Two of these blades slide in a vacuum pump's rotor and sweep gas round its first stage, so 8,000 are needed a year. The steel rotor is 55.92 mm across, with opposed slots 6 mm wide that end 8 mm from its axis, and it turns at 1,450 rpm in an iron bore 64 mm wide, centred 4 mm off that axis and closed by iron plates 50 mm apart. Two coil springs, 3.8 mm across, 12.5 and 37.5 mm from one plate, push the blades apart with 11 N in all; the parts are oiled, reach 70 °C, and a blade bears up to 1.5 bar across it.

A blade that rubs all day should be light. In phenolic laminate it weighs about 8 g and presses on the bore with some 4 N from rotation; in steel it would be about 21 N. Laminate comes in sheets, so the blade is milled.

It is 5.92 mm thick, for 0.08 mm of play in the slot, and 19.5 mm deep. At the bore's nearest point, 28 mm from the axis, its inner edge is still 0.5 mm clear of the slot's floor. At the farthest, 8 mm stands out and 11.5 mm stays guided. There 1.5 bar bends it with less than 1 MPa.

The tip is a full radius of 2.96 mm, because its angle to the bore changes through each turn.

The length is 49.86 mm, which leaves 0.07 mm at each end when cold: laminate grows more than iron. Two holes in the inner edge, 4 mm wide and 5 deep, seat the springs.

The part in build123d (millimetres):

```python
"""Long vane.

x = 0 is at its tip, not on the rotor's axis, and the inner edge lies toward -X; z = 0 is the plate from which the springs are placed.
"""

from collections import namedtuple
from math import radians, tan
from build123d import *

Holes = namedtuple("Holes", "kind d depth points level out pitch", defaults=("+Z", 0))
Groove = namedtuple("Groove", "width depth start end level out", defaults=("+Z",))
Band = namedtuple("Band", "corners level out")  # an O-ring's groove round clockwise (x, y, radius) corners
WAYS = {"+X": (1, 0, 0), "-X": (-1, 0, 0), "+Y": (0, 1, 0), "-Y": (0, -1, 0), "+Z": (0, 0, 1), "-Z": (0, 0, -1)}
COARSE = {4: 0.7, 5: 0.8, 6: 1, 8: 1.25}
UP, DOWN = (Align.CENTER, Align.CENTER, Align.MIN), (Align.CENTER, Align.CENTER, Align.MAX)
CUT = Mode.SUBTRACT
RING_W = 2.5
RING_DEPTH = 1.5
SEAT_LEAD = 0.8
SEAT_ANGLE = 30
FIRST_L = 50
SECOND_L = 17
VANE_T = 5.92
VANE_H = 19.5
VANE_PLAY = {FIRST_L: 0.07, SECOND_L: 0.04}  # at each end, cold: the laminate grows more than the iron
SPRING_HOLE, SPRING_SEAT = 4, 5


def spot(point, level, out):
    """A point of a face, in space."""
    k = "XYZ".index(out[1])
    return Vector(*point[:k], level, *point[k:])


def pilot(h):
    """Diameter and depth of the hole that is drilled first."""
    pitch = h.pitch or COARSE.get(h.d, 0)
    return {"tap": (round(h.d - pitch, 2), h.depth + 2 * pitch), "ream": (h.d - 0.2, h.depth + 1)}.get(h.kind, (h.d, h.depth))


def machine(cuts):
    """Cuts holes and grooves into the part that is being built."""
    for c in cuts:
        if isinstance(c, Band):
            add(Pos(0, 0, c.level) * swept(c.corners, Face.make_rect(2 * RING_DEPTH, RING_W)), mode=CUT)
            continue
        if isinstance(c, Groove):
            a, b = Vector(c.start), Vector(c.end)
            with BuildSketch(Plane.XY.offset(c.level)) as slot:
                SlotCenterPoint((a + b) / 2, b, c.width)
            extrude(slot.sketch, -c.depth * WAYS[c.out][2], mode=CUT)
            continue
        with Locations(*[Plane(spot(p, c.level, c.out), z_dir=WAYS[c.out]) for p in c.points]):
            if c.kind == "ring":
                add(Pos(0, 0, -c.depth) * ring(c.d - 2 * RING_W, c.d, c.depth), mode=CUT)
            else:
                for d, depth in {(c.d, c.depth), pilot(c)}:
                    Cylinder(d / 2, depth, align=DOWN, mode=CUT)
            if c.kind == "seat":
                Cone(c.d / 2, c.d / 2 + SEAT_LEAD * tan(radians(SEAT_ANGLE)), SEAT_LEAD, align=DOWN, mode=CUT)


def cornered(corners):
    """A face within clockwise (x, y, radius) corners."""
    with BuildSketch() as s:
        Polygon(*[c[:2] for c in corners[::-1]], align=None)
        for x, y, r in corners:
            fillet(s.vertices().sort_by_distance((x, y, 0))[0], r)
    return s.sketch


def swept(corners, section):
    """A section led once round an outline."""
    path = cornered(corners).wire()
    with BuildPart() as p:
        sweep(Plane(path @ 0, (0, 0, 1), path % 0) * section, path)
    return p.part


def spring_places(length):
    return length / 4, 3 * length / 4


def vane_holes(length):
    return [Holes("flat", SPRING_HOLE, SPRING_SEAT, [(0, z) for z in spring_places(length)], -VANE_H, "-X")]


def ring(bore, outside, length):
    with BuildPart() as p:
        Cylinder(outside / 2, length, align=UP)
        Hole(bore / 2)
    return p.part


length = FIRST_L

with BuildPart() as p:
    with BuildSketch(Plane.XY.offset(VANE_PLAY[length])), Locations((-VANE_T / 2, 0)):
        Circle(VANE_T / 2)
        Rectangle(VANE_H - VANE_T / 2, VANE_T, align=(Align.MAX, Align.CENTER))
    extrude(amount=length - 2 * VANE_PLAY[length])
    machine(vane_holes(length))

result = p.part
```
